Two windings have to be carried round the 18 x 18 mm tongue of an earthed EI 54 transformer core, whose windows are 27 mm long and 9 mm wide, in a control panel built 2,000 times a year. One has 1,300 turns of 0.17 mm wire at up to 140 V, the other 210 turns of 0.425 mm for electronics; in damp air they must withstand 1,500 V, staying 6 mm apart over surfaces and 2.5 mm from the core through air. From the tongue's centre, with x along it, the core's underside is 9 mm down, the circuit board 18 mm down and another board 25 mm up; four upright 1 mm pins at x ±15.5 and y ±10 mm, soldered into the lower board, must be held through winding and soldering, with their tops 12.6 mm down for the wire ends.

Keeping the windings 6 mm apart is simplest with two chambers side by side and a cheek between them. Both need about the same room, 1,300 x 0.17² = 210 x 0.425² = 38 mm², so the chambers are equal, 11.5 mm long. Wound 4.4 mm deep, each offers 51 mm².

The cheeks are 35.2 mm square, inside the 36 mm between the core's limbs. They stand 2.8 mm above the coils, which after draft gives 6.4 mm over the middle cheek and leaves 3.2 mm to the limbs.

Glass-filled PBT of V0 grade takes up little water, bears soldering and does not keep burning. It is injection moulded, with 0.5 degree of draft. A slide forms the bore, which narrows from 18.8 to 18.3 mm and still clears the tongue.

Two rails, 3 mm high, rest on the board and leave 2.4 mm of pin bare for the wire, which leaves through open slots in the end cheeks. The pin holes run across both tool movements, so they are drilled, at 1.1 mm. The 1 mm pins are loose in them, so they are glued in with epoxy, which must set before winding.

CAD program (CadQuery, mm):

```python
"""Bobbin."""

import cadquery as cq

DRAFT = 0.5
STACK = 18
CORE_RISE = 9
COIL_RISE = CORE_RISE + STACK / 2
BOBBIN_L, BOBBIN_BORE, BOBBIN_TUBE, CHEEK, CHEEK_T, RAIL_W, RAIL_H, RAIL_L = 26.6, 18.8, 20.8, 35.2, 1.2, 6, 3, 26
COIL_L = (BOBBIN_L - 3 * CHEEK_T) / 2
TAIL_Z = -13.2
PIN_X = 15.5
PIN_Y = 10
PIN_HOLE = 1.1
PINS = [(i * PIN_X, j * PIN_Y) for i in (1, -1) for j in (-1, 1)]

bore = (
    cq.Workplane("YZ", origin=(-BOBBIN_L / 2, 0, 0))
    .rect(BOBBIN_BORE, BOBBIN_BORE)
    .extrude(BOBBIN_L, taper=DRAFT)
)

cheeks = (
    cq.Workplane("XZ")
    .rarray(COIL_L + CHEEK_T, 1, 3, 1)
    .rect(CHEEK_T, CHEEK)
    .extrude(CHEEK / 2, both=True, taper=DRAFT)
)
tube = (
    cq.Workplane("XZ")
    .rect(BOBBIN_L - CHEEK_T, BOBBIN_TUBE)
    .extrude(BOBBIN_TUBE / 2, both=True, taper=DRAFT)
)
rails = (
    cq.Workplane("XZ", origin=(0, 0, RAIL_H / 2 - COIL_RISE))
    .rarray(2 * PIN_X, 1, 2, 1)
    .rect(RAIL_W, RAIL_H)
    .extrude(RAIL_L / 2, both=True, taper=DRAFT)
)
bobbin = cheeks.union(tube).union(rails)

for side in (1, -1):  # slots for the windings' tails
    slots = (
        cq.Workplane(cq.Plane((0, side * CHEEK / 2, TAIL_Z), (1, 0, 0), (0, -side, 0)))
        .rarray(BOBBIN_L - CHEEK_T, 1, 2, 1)
        .rect(2 * CHEEK_T, 1.6)
        .extrude(CHEEK / 2 - PIN_Y + 1, taper=DRAFT)
    )
    bobbin = bobbin.cut(slots)

bobbin = bobbin.cut(bore)

pin_holes = cq.Workplane("XY").pushPoints(PINS).circle(PIN_HOLE / 2).extrude(CHEEK, both=True)
bobbin = bobbin.cut(pin_holes)

result = bobbin
```
